- An M5 bolt crosses a hollow frame beam of a drone from top to bottom and ties it to a casting. This part keeps the bolt from crushing the beam.
- Beam: aluminium box tube, 40 mm high and 30 mm wide, with 1.5 mm walls. The bolt runs 7 mm off its middle.
- Bolt head: 8.5 mm across, on the beam's outer face.
- Tightening force: 4 kN.
- It must go in from outside, as the beam's ends are out of reach.
- 40,000 a year, in damp air beside aluminium.

Pressed at its middle, the beam's thin wall would dish long before 4 kN. A spacer tube carries the force past it.

It slips in through a hole in the wall under the bolt's head, and stands on the inside of the far wall. Its length is therefore 40 - 1.5 = 38.5 mm, which brings its end flush with the outer face. The head then bears on sleeve and wall together.

The outside is 7.5 mm, smaller than the 8.5 mm head, so the head also covers the entry hole. A 1 mm wall leaves a 5.5 mm bore for the bolt and 20.4 mm² of metal. At 4 kN that is 196 MPa, within what 6061-T6 bears. It clears the beam's side wall by nearly 3 mm.

Sawing stock tube is all it takes. Aluminium, anodised like the beam, avoids a galvanic pair between the two.

The model, in CadQuery:

```python
"""Beam sleeve."""

import cadquery as cq

BEAM_H = 40
BEAM_WALL = 1.5
BEAM_SLEEVE_D = 7.5  # keep the bolts from crushing the beams

diameter, wall, length = BEAM_SLEEVE_D, 1, BEAM_H - BEAM_WALL

result = (
    cq.Workplane("XY")
    .circle(diameter / 2)
    .circle(diameter / 2 - wall)
    .extrude(length)
)
```
